A manipulator arm's base stands on a 20 mm polypropylene plank under an underwater vehicle. Two rows of three M8 bolts come down through base and plank, the rows 78 mm apart. Design what the bolts of one row screw into.

From the first bolt, the others are at 66 and 236 mm in a straight line. The bolts' tips end 5 mm above the plank's underside. The vehicle stands on that underside, so nothing may project below it; the plank can be recessed from below to suit you.

With 10 kg in the outstretched jaws, the arm tries to tip forward and pulls about 1.0 kN on the rear row. The plastic thread that we would otherwise rely on is not acceptable. The bolts are tightened from above by one person. Sea water; 24 pieces a year.

Three loose nuts would spin in the plank and press on small patches of plastic. One bar with three threads can't turn, and spreads the pull along the whole row.

It is laser-cut from 8 mm stainless 316, then drilled and tapped M8 in a jig. The bolts' tips stop 5 mm above the underside. With the bar lying from 4 to 12 mm, they engage 7 mm of it, close to a full diameter.

That leaves 8 mm of plank above the bar. The bar is 251 × 15 mm, so it bears on about 3,500 mm² after the bolt holes: 1,000/3,500 = 0.3 MPa from the arm, with plenty left for tightening.

The ends are full rounds of 7.5 mm radius. The recess in the plank can then be routed to the same shape, with no corners to square out, and its sides keep the bar from turning.

CAD program (FreeCAD, mm):

```python
"""Nut bar. The first bolt is at x = -298; z = 0 is the bar's underside, 4 mm above the plank's."""

import FreeCAD as App
import Part
from FreeCAD import Vector

BOX_TIES = (-298, -232, -62)
NUT_BAR_W = 15
NUT_BAR_T = 8


def nut_bar_face(width, y=0):
    r = width / 2
    x1, x2 = BOX_TIES[0], BOX_TIES[-1]
    edges = [
        Part.LineSegment(Vector(x1, y - r, 0), Vector(x2, y - r, 0)).toShape(),
        Part.Arc(Vector(x2, y - r, 0), Vector(x2 + r, y, 0), Vector(x2, y + r, 0)).toShape(),
        Part.LineSegment(Vector(x2, y + r, 0), Vector(x1, y + r, 0)).toShape(),
        Part.Arc(Vector(x1, y + r, 0), Vector(x1 - r, y, 0), Vector(x1, y - r, 0)).toShape(),
    ]
    return Part.Face(Part.Wire(edges))


def tap(points, d, depth):
    """Tapped holes, down from points."""
    return [Part.makeCylinder(d / 2, depth, Vector(*p), Vector(0, 0, -1)) for p in points]


part = nut_bar_face(NUT_BAR_W).extrude(Vector(0, 0, NUT_BAR_T))
part = part.cut(tap([(x, 0, NUT_BAR_T) for x in BOX_TIES], 8, NUT_BAR_T))

result = part
Part.show(result)
```
